We need the rear landing leg of an amphibious drone, one piece that carries both rear feet and softens a 1 m/s touchdown, in which each foot takes up to about 130 N. Heights are from the ground and widths from the centre line: the hull's floor is at 52 mm, and a holder under it leaves a slot 4.7 mm high and 40.4 fore and aft, grips from 38 to 65 mm on each side, and has a gap of 54 mm between its two catches to centre the leg. A float 87 mm in diameter runs past on each side, centred 141 mm out and 80 up; the leg is taken off by hand, stands in water, and 100 are made a year.

The leg is its own spring: a sintered nylon arch that is tough, doesn't rust and needs no tool at 100 a year. Its bar is 4.5 mm thick and 40 wide, to slide into the slot, and straight for 66 mm each way, just past the grip. A lug 53 mm long centres it between the catches with 0.5 mm a side.

The feet stand 230 mm apart overall, under the floats' inner edges. Each foot's middle is 40 mm outside the end of the bar, so 130 N gives 5.2 N m. On a 40 x 4.5 section (135 mm³) that is 39 MPa, against roughly 45 at yield. This is a thin margin, to be proved by drop tests.

The bending falls towards the foot, so the width tapers from 40 to 18 mm, which saves mass and lets more of the leg flex. The feet are 18 mm long and 7 high.

The model, in build123d:

```python
"""Rear leg arch."""

from build123d import *

FLOOR_Z = 52
LEG_SPAN = (129, 115)
LEG_BAR_X = (75, 66)
LEG_BAR_T = 4.5
LEG_W, FOOT_W, LEG_LUG_W = 40, 18, 10
FOOT_L, FOOT_H = 18, 7
LEG_LUG_X, LEG_LUG_H = 26.5, 10
DOWN = (Align.CENTER, Align.CENTER, Align.MAX)
span = LEG_SPAN[1]
bar = LEG_BAR_X[1]

heel, under = span - FOOT_L, FLOOR_Z - LEG_BAR_T
instep = heel + 5
with BuildPart() as arch:
    with BuildSketch(Plane.XZ) as side:
        with BuildLine():
            Line((0, FLOOR_Z), (bar, FLOOR_Z))
            ThreePointArc((bar, FLOOR_Z), (bar + 0.7 * (instep - bar), 35.5), (instep, FOOT_H))
            Polyline((instep, FOOT_H), (span, FOOT_H), (span, 0), (heel, 0))
            ThreePointArc((heel, 0), (bar + 0.68 * (heel - bar), 31.5), (bar, under))
            Polyline((bar, under), (0, under), (0, FLOOR_Z))
        make_face()
        fillet(side.vertices().filter_by(lambda v: v.Y < FOOT_H + 1), 1.2)
        mirror(about=Plane.YZ)
    extrude(amount=LEG_W / 2, both=True)
    with BuildSketch(Plane.YZ):
        Polygon((0, 0), (FOOT_W / 2, 0), (FOOT_W / 2, FOOT_H), (LEG_W / 2, under - 1), (LEG_W / 2, FLOOR_Z), (0, FLOOR_Z), align=None)
        mirror(about=Plane.YZ)
    extrude(amount=span, both=True, mode=Mode.INTERSECT)
    with Locations((0, 0, FLOOR_Z)):
        Box(2 * LEG_LUG_X, LEG_LUG_W, LEG_LUG_H, align=DOWN)

result = arch.part
```
